The tilting head of a welding positioner is a tray of 3 mm S355 whose flat top carries the work spindle. The top alone is too flexible. Design the reinforcement beneath it.

Datum: the spindle axis, x along the head, z = 0 at the underside of the top.

- Load: 981 N of work, 161 mm above the top, acting sideways along x when the head stands upright: 158 Nm.
- The end walls' inner faces are at x = +92.5 and −112.5, with 3 mm inside bend radius.
- A 74 mm bearing housing passes through. The top has a 77 mm seat for its pad.
- Six insulating sleeves of 8.5 mm pass on a 92 mm circle, the first on +x.
- Two M4 screw tips come 2 mm through the top at x = 71.5, y = ±26.
- A gear 138 mm across turns with its upper face at z = −5.
- Keep clear of a 24 mm hole in the top at x = −47.6, y = −65.5.
- 200 a year.

The moment acts along x, so the reinforcement should run that way and hand the load to the end walls. Ribs would be stiffer than a flat plate, but the gear leaves only 5 mm. A second layer of 3 mm S355 doubles the top's thickness and still clears the gear by 2 mm. It has the tray's own steel, so it welds to it without trouble.

The plate is 198 mm long and stops 0.5 mm short of each bend's radius, so it lies flat. It is 100 mm wide beside the spindle, where the 77 mm opening takes most of the metal, and tapers to 70 mm at the ends. The edge passes about 5 mm from the 24 mm hole.

The six holes are 9 mm, which leaves 0.25 mm round each sleeve. Two 6.6 mm holes give the M4 tips room. Everything is flat profile, so it is laser cut with no bends, tumbled, welded in and coated with the head.

The part in build123d (millimetres):

```python
"""Head stiffener. Welded under the top, it takes the spindle's moment out to the end walls.
x = 0 is the middle of the head, with the spindle axis at x = 10; z = 0 is the plate's underside, and its face at z = 3 meets the top."""

from build123d import *

CORNER_R, SMALL_CORNER_R = 10, 6
CLEAR = {3: 3.4, 4: 4.5, 5: 5.5, 6: 6.6, 8: 9}  # ISO 273 clearance holes
HEAD_T = 3
STIFFENER_L, STIFFENER_W, STIFFENER_END_W, STIFFENER_WAIST = 198, 100, 70, 80
SPINDLE_X = 10
HOUSING_PCD = 92
BRUSH_ANGLES = (0, 100)
HOLDER_FROM = 54
HOLDER_TO = 89
HOLDER_PITCH = 52
COLLAR_D = 77
INSULATOR_NECK_D = 8.5
HOLDERS = [Pos(SPINDLE_X, 0) * Rot(0, 0, angle) for angle in BRUSH_ANGLES]
HOLDER_SCREWS = [((HOLDER_FROM + HOLDER_TO) / 2, side * HOLDER_PITCH / 2) for side in (-1, 1)]


def outline(corners):
    """A polygon; a corner's third number is its radius."""
    turn = sum(a[0] * b[1] - a[1] * b[0] for a, b in zip(corners, corners[1:] + corners[:1]))
    with BuildSketch() as sketch:
        Polygon(*[c[:2] for c in (corners if turn > 0 else corners[::-1])], align=None)
        for x, y, radius in (c for c in corners if len(c) > 2):
            fillet(sketch.vertices().sort_by_distance((x, y, 0))[0], radius)
    return sketch.sketch


def housing_opening():
    """Room for the bearing housing, as wide as the pad's seat in the top, and holes for the insulators of the screws."""
    with BuildSketch() as sketch:
        Circle(COLLAR_D / 2)
        with PolarLocations(HOUSING_PCD / 2, 6):
            Circle(INSULATOR_NECK_D / 2 + 0.25)
    return sketch.sketch


end, waist = STIFFENER_L / 2, STIFFENER_WAIST / 2
edge = [(end, STIFFENER_END_W / 2, SMALL_CORNER_R), (SPINDLE_X + waist, STIFFENER_W / 2, CORNER_R),
        (SPINDLE_X - waist, STIFFENER_W / 2, CORNER_R), (-end, STIFFENER_END_W / 2, SMALL_CORNER_R)]
with BuildPart() as stiffener:
    extrude(outline([*edge, *((x, -y, r) for x, y, r in edge[::-1])]), HEAD_T)
    extrude(Pos(SPINDLE_X, 0) * housing_opening(), HEAD_T, mode=Mode.SUBTRACT)
    with Locations(*[HOLDERS[0] * Pos(*at, HEAD_T) for at in HOLDER_SCREWS]):
        Hole(CLEAR[6] / 2)  # room for the tips of a brush holder's screws

result = stiffener.part
```
